- Payment desk at a reception robot's waist, used standing or seated; keys below 1,050.
- Datum: robot's centre, heights from the floor.
- Fills the height from a tray (878) to a speaker cover (996), both glued to it, and lies against a curved torso, whose window behind it, 164 wide and from 854 to 1,046 high, lets the fixings through.
- Fixing: M4 screws from behind, 52 each side, 975 high, through a bar whose face is 61.5 ahead of centre. The tray has its own pair, 113 lower.
- PIN pad: face 86 x 72, body 66 x 64 x 13 deep, M3 studs 76 apart. ID reader: 64 x 72, 44 x 64 x 13, studs 54 apart. A 42 x 56 tap label.
- Smoked privacy hood, 3 mm sheet: 180 wide top falling forward 25 degrees from 991 high, 116 ahead; side wings 48 long, bent 56 degrees.
- 100 N on the keys. Wiped with disinfectant.
- 100 a year.

A hollow above the keys, a closed groove for the hood and bosses pointing backward can't leave one mould together. At 100 a year the console is sintered in PA12, then filled and painted.

The deck slopes 19 degrees toward the user at about 907 high and is 252 wide, which takes both units and the tap label side by side. Openings are 1 mm larger than the units' bodies, with 3.4 holes for their studs. The label lies in a 0.6 mm recess.

Walls are 2 mm. The hood slides into a groove with walls of 1.5 and 0.1 of glue on each face, so its rear edge is hidden.

Two 12 mm bosses, 52 long, reach back to the bar and take M4 inserts. If these alone bore the keys' 100 N, 95 ahead, and shared it equally, each would see 50 x 95 = 4,750 N mm, about 29 MPa.

The back is open and stops 0.4 short of the torso.

The part in build123d (millimetres):

```python
"""Console."""

import math
from bisect import bisect
from functools import cache
from itertools import accumulate
from build123d import *

CUT, KEEP = Mode.SUBTRACT, Mode.INTERSECT
X, Y, Z = Vector(1, 0, 0), Vector(0, 1, 0), Vector(0, 0, 1)
SIDES = (1, -1)
CLEAR = {3: 3.4, 4: 4.5, 5: 5.5, 6: 6.6, 8: 9}  # ISO 273 clearance holes
PILOT = 2.3  # for 2.9 tapping screws
BOND = 0.1  # glue line
BODY = (
    (190, 293, 273, 2.1), (320, 286, 263, 2.1), (440, 270, 239, 2.15), (560, 247, 203, 2.3), (645, 229, 174, 2.5),
    (735, 203, 145, 2.7), (795, 182, 131, 2.7), (845, 165, 122, 2.7), (896, 151, 113, 2.7), (958, 144, 107, 2.7),
    (1030, 147, 107, 2.7), (1100, 158, 110, 2.7), (1175, 173, 111, 2.7), (1235, 181, 103, 2.7), (1272, 177, 90, 2.6),
    (1293, 155, 76, 2.5), (1303, 112, 62, 2.3), (1309, 68, 51, 2.1), (1317, 47, 44, 2), (1332, 41, 41, 2),
)  # the back repeats the front, and the shoulders run in to the neck
BODY_DRAFT = 2
WAIST_Z = 845
MIC_PITCH = 24
MIC_D = 4.5
CONSOLE = ((847, 131, -193), (862, 138, -202), (878, 143, -208), (890, 144, -205), (906, 141, -185), (924, 134, -166),
           (958, 119, -143), (992, 107, -125), (1020, 103, -120), (1052, 102, -119))
CONSOLE_WALL = 2
CONSOLE_TAPER = 9
CONSOLE_BACK = -50
TRAY_SEAM = 878
GRILLE_SEAM = 996
DECK_AT, DECK_SLOPE, DECK_HALF, DECK_DEEP = (0, -156, 907), 19, 126, 88
NICHE_Y, NICHE_TOP, NICHE_HALF = -115, 990, 96
PIN_PAD, ID_READER, TAP_PAD = (18, 86, 72), (-66, 64, 72), (90, 42, 56)  # x, width, depth on the deck
SCANNER_AT, SCANNER_W, SCANNER_H, LIP_MIC_Z = (-88, 861), 26, 13, 868
GRILLE_W, GRILLE_H, GRILLE_Z = 148, 42, 1022
CONSOLE_SCREW_X, CONSOLE_SCREW_Z = 52, (862, 975)
FLOOR_CAMERA_AT, FLOOR_CAMERA_TILT, FLOOR_WINDOW = (92, -163, 861), 35, (26, 28, 2)  # in the tray, over a window in its floor; it sees the floor from the bumper to 1.6 m ahead of it
HOOD_AT = (0, -116, 991)
HOOD_SLOPE = 25
HOOD_HALF = 90
HOOD_DEEP = 72
HOOD_WING = 48
HOOD_ANGLE = 56
HOOD_T = 3
HOOD_R = 10
GROOVE_WALL, GROOVE_LIP = 1.5, (15, 52)  # round the hood's edge; the lip over a wing ends square, so far ahead of the hood's back at its root and at its tip
GRILLE_AHEAD = 10
GRILLE_T = 2.5
EAR_T = 2
POST = 25
POST_Y = 45
BAR_T = 4
BAR_FACE = POST_Y + POST / 2 + BAR_T


def block(x0, x1, y0, y1, z0, z1, mode=Mode.ADD):
    (x0, x1), (y0, y1), (z0, z1) = sorted((x0, x1)), sorted((y0, y1)), sorted((z0, z1))
    with Locations((x0, y0, z0)):
        Box(x1 - x0, y1 - y0, z1 - z0, align=Align.MIN, mode=mode)


def rods(d, starts, way, length, mode=Mode.ADD):
    add([Solid.make_cylinder(d / 2, length, Plane(origin=Vector(p), z_dir=way)) for p in starts], mode=mode)


def bores(d, starts, way, depth):
    rods(d, starts, way, depth, CUT)


def pierce(d, places, reach=8):
    """Holes square to a wall, one at each place."""
    add([Solid.make_cylinder(d / 2, 2 * reach, Plane(p).offset(-reach)) for p in places], mode=CUT)


def pad(plane, w, h, r, amount, at=(0, 0), mode=Mode.ADD, taper=0):
    """A rounded rectangle, or a slot if r is half its height, extruded from the plane."""
    with BuildSketch(plane, mode=Mode.PRIVATE) as outline:
        with Locations(at):
            SlotOverall(w, h) if r == h / 2 else RectangleRounded(w, h, r)
    extrude(outline.sketch, amount=amount, taper=taper, mode=mode)


def fold(at, out, width, t, r, *legs):
    """A flange of a sheet that lies on z = 0. It starts at the point at and heads out; each leg is (degrees upward, straight length)."""
    plane = Plane(origin=at, x_dir=out, z_dir=Vector(out).cross(Z))
    under, way, edges = Vector(0, 0), Vector(1, 0), [Edge.make_line((0, 0), (0, t))]
    for angle, length in legs:
        up = way.rotate(Axis.Z, 90)
        centre = under + up * (r + t if angle > 0 else -r)
        way = way.rotate(Axis.Z, angle)
        for start in (under + up * t, under):
            arc = [centre + (start - centre).rotate(Axis.Z, angle * k / 2) for k in range(3)]
            edges += [Edge.make_three_point_arc(*arc), Edge.make_line(arc[2], arc[2] + way * length)]
        under = arc[2] + way * length
    edges.append(Edge.make_line(under, under + way.rotate(Axis.Z, 90) * t))
    add(Solid.extrude(plane.offset(-width / 2) * Face(Wire(edges)), plane.z_dir * width))


def facing(point, way, x=None):
    return Location(Plane(origin=Vector(point), x_dir=x, z_dir=way))


def spot(place, x=0, y=0, z=0):
    return (place * Location((x, y, z))).position


def heading(place, way=Z):
    return spot(place, *way) - place.position


def tan(degrees):
    return math.tan(math.radians(degrees))


@cache
def fair(rows):
    """A natural cubic spline through the rows, as a function of 0 to 1."""
    steps = [math.dist(a[:4], b[:4]) for a, b in zip(rows, rows[1:])]
    knots = [0, *accumulate(steps)]
    rates = [[(v - u) / h for u, v in zip(a, b)] for a, b, h in zip(rows, rows[1:], steps)]
    slopes = [rates[0], *rates]
    for _ in range(40):
        inner = [[(h * (3 * p - a) + g * (3 * q - b)) / (2 * (g + h)) for p, q, a, b in zip(rates[k], rates[k + 1], slopes[k], slopes[k + 2])]
                 for k, (g, h) in enumerate(zip(steps, steps[1:]))]
        slopes = [[(3 * p - b) / 2 for p, b in zip(rates[0], slopes[1])], *inner, [(3 * p - a) / 2 for p, a in zip(rates[-1], slopes[-2])]]

    def row(v):
        k = min(max(bisect(knots, v * knots[-1]) - 1, 0), len(steps) - 1)
        t, h = (v * knots[-1] - knots[k]) / steps[k], steps[k]
        return [(1 + 2 * t) * (1 - t) ** 2 * a + t * (1 - t) ** 2 * h * p + t * t * (3 - 2 * t) * b + t * t * (t - 1) * h * q
                for a, b, p, q in zip(rows[k], rows[k + 1], slopes[k], slopes[k + 1])]
    return row


def solve(rising, value, low=0.0, high=1.0):
    for _ in range(36):
        middle = (low + high) / 2
        low, high = (middle, high) if rising(middle) < value else (low, middle)
    return low


def normal(skin, u, v, e=1e-4):
    return ((skin(u + e, v) - skin(u - e, v)) / e).cross((skin(u, v + e) - skin(u, v - e)) / e).normalized()


def hull(skin, stations, count, wall, pull=None):
    """A loft through sections that lie wall inside skin(u, v). With pull it is a half, which runs on a little past its parting."""
    wires = []
    for v in stations:
        us = [k / count for k in range(count + (pull is not None))]
        points = [skin(u, v) - normal(skin, u, v) * wall for u in us]
        if pull is not None:
            points += [points[k] + (normal(skin, us[k], v) * 0.05 - pull) * (4 + wall) for k in (-1, 0)]
        if v in (stations[0], stations[-1]):  # the two ends are flat
            square = (skin(0.3, v) - skin(0, v)).cross(skin(0.6, v) - skin(0, v)).normalized()
            level = sum(p.dot(square) for p in points) / len(points)
            points = [p + square * (level - p.dot(square)) for p in points]
        curve = Edge.make_spline(points[:len(us)], periodic=pull is None, parameters=list(range(count + 1)))
        corners = [*points[len(us) - 1:], points[0]] if pull is not None else []
        wires.append(Wire([curve, *(Edge.make_line(a, b) for a, b in zip(corners, corners[1:]))]))
    return Solid.make_loft(wires)


def full(angle, n):
    """A point of the unit superellipse of fullness n."""
    c, s = math.cos(angle), math.sin(angle)
    r = (abs(c) ** n + abs(s) ** n) ** (-1 / n)
    return r * c, r * s


def body_skin(u, v):
    z, half, deep, n = fair(BODY)(v)
    c, s = full(math.pi * u, n)
    return Vector(-(half - deep * s * tan(BODY_DRAFT)) * c, -deep * s, z)


def body_station(z):
    return solve(lambda v: fair(BODY)(v)[0], z)


@cache
def torso_hull(wall):
    low = body_station(WAIST_Z - 12)
    return hull(body_skin, [low + (1 - low) * k / 35 for k in range(36)], 20, wall, -Y)


@cache
def console_hull(wall):
    wires = []
    for k in range(19):
        row, before, after = (fair(CONSOLE)(k / 18 + e) for e in (0, -0.01, 0.01))
        half, front = (row[i] + way * wall * math.hypot(1, (after[i] - before[i]) / (after[0] - before[0])) for i, way in ((1, -1), (2, 1)))
        back = CONSOLE_BACK + wall
        nose, tail = half + 5, half + 5 - (back - front) * tan(CONSOLE_TAPER)
        with BuildSketch(Plane.XY.offset(row[0] + wall * ((k == 0) - (k == 18))), mode=Mode.PRIVATE) as section:
            Polygon((-nose, front), (nose, front), (tail, back), (-tail, back), align=None)
            fillet(section.vertices().group_by(Axis.Y)[0], 0.3 * (CONSOLE_BACK - row[2]) - 8 - wall)
        wires.append(section.sketch.face().outer_wire())
    return Solid.make_loft(wires)


@cache
def niche(wall):
    """The hollow over the console's deck, grown by wall."""
    wires = []
    for plane, half, y0, y1 in ((Plane(DECK).offset(-wall), DECK_HALF, -DECK_DEEP / 2, DECK_DEEP / 2),
                                (Plane.XY.offset(NICHE_TOP + wall), NICHE_HALF, NICHE_Y - DECK_DEEP, NICHE_Y)):
        with BuildSketch(plane, mode=Mode.PRIVATE) as section:
            with Locations((0, (y0 + y1) / 2)):
                RectangleRounded(2 * (half + wall), y1 - y0 + 2 * wall, (30 if half == DECK_HALF else 6) + wall)
        wires.append(section.sketch.face().outer_wire())
    return Solid.make_loft(wires, ruled=True)


DECK = Location(DECK_AT, (DECK_SLOPE, 0, 0))
HOOD = Location(HOOD_AT, (HOOD_SLOPE, 0, 0))
SPEAKER = facing((0, -108, GRILLE_Z), -Y, X)
SCANNER = facing((SCANNER_AT[0], -186, SCANNER_AT[1]), -Y, X)
LIP_MICS = facing((0, -194, LIP_MIC_Z), -Y, X)
FLOOR_CAMERA = Location(FLOOR_CAMERA_AT, (180 - FLOOR_CAMERA_TILT, 0, 0))
SPEAKER_EARS, SCANNER_EARS, MIC_EARS = 69, 18, 36
CONSOLE_SCREWS = [place * Location((side * x, 0, -EAR_T)) for place, x in ((SPEAKER, SPEAKER_EARS), (SCANNER, SCANNER_EARS), (LIP_MICS, MIC_EARS), (FLOOR_CAMERA, SCANNER_EARS))
                  for side in SIDES]
CONSOLE_MOUNTS = [Vector(side * CONSOLE_SCREW_X, -BAR_FACE, z) for side in SIDES for z in CONSOLE_SCREW_Z]


def hood_sheet(grow=0.0, relief=0.0):
    """The hood's top and its two wings before the top's arch is cut: x across, -y down the slope. Grown, it is its own groove, with a relief over each wing."""
    deep = HOOD_DEEP + (40 if grow else 0)
    with BuildPart() as sheet:
        block(-HOOD_HALF, HOOD_HALF, -deep, grow, -grow, HOOD_T + grow)
        for side in SIDES:
            fold((side * HOOD_HALF, (grow - deep) / 2, -grow), X * side, deep + grow, HOOD_T + 2 * grow, HOOD_R - grow, (-HOOD_ANGLE, HOOD_WING + grow))
            down = (X * side).rotate(Axis.Y, side * HOOD_ANGLE)
            root = Vector(side * HOOD_HALF, 2 * grow, -HOOD_R) + (Z * HOOD_R).rotate(Axis.Y, side * HOOD_ANGLE)
            if relief:
                lip = [root - Y * GROOVE_LIP[0], *(root + down * HOOD_WING - Y * y for y in (GROOVE_LIP[1], HOOD_DEEP))]
                extrude(Face(Wire.make_polygon(lip)), amount=HOOD_T + relief, dir=Z.rotate(Axis.Y, side * HOOD_ANGLE))
            start, run, rise = root + down * 2, down * 2 * (HOOD_WING - 1), Y * 2 * (3 - HOOD_DEEP)
            corner = [start, start + run + rise, start + run + Y, start + Y]
            extrude(Face(Wire.make_polygon(corner)), amount=2 * HOOD_T, both=True, mode=CUT)
    return sheet.part


@cache
def whole_console():
    wall, deck = CONSOLE_WALL, Plane(DECK)
    channel = HOOD * hood_sheet(BOND + GROOVE_WALL)  # the wall of the hood's groove
    with BuildPart() as room:
        add(console_hull(wall))
        add(niche(wall), mode=CUT)
        add(channel, mode=CUT)
        pad(Plane(SPEAKER).offset(GRILLE_AHEAD - GRILLE_T), GRILLE_W + 8, GRILLE_H + 6, 4, 20, mode=CUT)
        for place in CONSOLE_SCREWS:
            bores(7, [spot(place, z=EAR_T)], heading(place), 30)
    with BuildPart() as console:
        add(console_hull(0))
        add(niche(0) - channel, mode=CUT)
        add(room.part, mode=CUT)
        add(torso_hull(-0.4), mode=CUT)
        add(HOOD * hood_sheet(BOND, wall), mode=CUT)  # the hood is bonded in this groove
        for x, y, z in CONSOLE_MOUNTS:
            rods(12, [(x, y, z)], -Y, y - (NICHE_Y + 1.5 if z > DECK_AT[2] else CONSOLE[0][2] - 4))
        for side in SIDES:  # webs under the tray's long bosses; they go with the tray
            block(side * CONSOLE_SCREW_X - 1, side * CONSOLE_SCREW_X + 1, CONSOLE[0][2], NICHE_Y - 10, CONSOLE[0][0] + 1, CONSOLE_SCREW_Z[0])
        bores(5, CONSOLE_MOUNTS, -Y, 12)
        for x, w, d in (PIN_PAD, ID_READER):
            pad(deck.offset(1), w - 19, d - 7, 2, -6, (x, 0), CUT)
            pierce(CLEAR[3], [DECK * Location((x + side * (w / 2 - 5), 0)) for side in SIDES], 4)
        pad(deck.offset(1), *TAP_PAD[1:], 8, -1.6, (TAP_PAD[0], 0), CUT)
        pad(Plane(SCANNER), SCANNER_W + 0.6, SCANNER_H + 0.6, 1, 30, mode=CUT)
        pad(Plane.XY.offset(CONSOLE[0][0]), *FLOOR_WINDOW, wall + 0.5, (FLOOR_CAMERA_AT[0], FLOOR_CAMERA_AT[1] - 9), CUT)
        bores(MIC_D, [spot(LIP_MICS, k * MIC_PITCH) for k in (-1, 0, 1)], -Y, 20)
        pad(Plane(SPEAKER).offset(GRILLE_AHEAD), GRILLE_W, GRILLE_H, 5, 20, mode=CUT)
        bores(2, [spot(SPEAKER, 6 * i + 3 * (j % 2), 5 * j) for j in range(-3, 4) for i in range(-10, 11 - j % 2)], -Y, GRILLE_AHEAD + 2)
        for place in CONSOLE_SCREWS:
            bores(PILOT, [spot(place, z=EAR_T)], heading(place), 8.2)
    return console.part


low = TRAY_SEAM
high = GRILLE_SEAM

with BuildPart() as console:
    add(whole_console())
    block(-200, 200, -300, 0, low + BOND, high, KEEP)

result = console.part
```
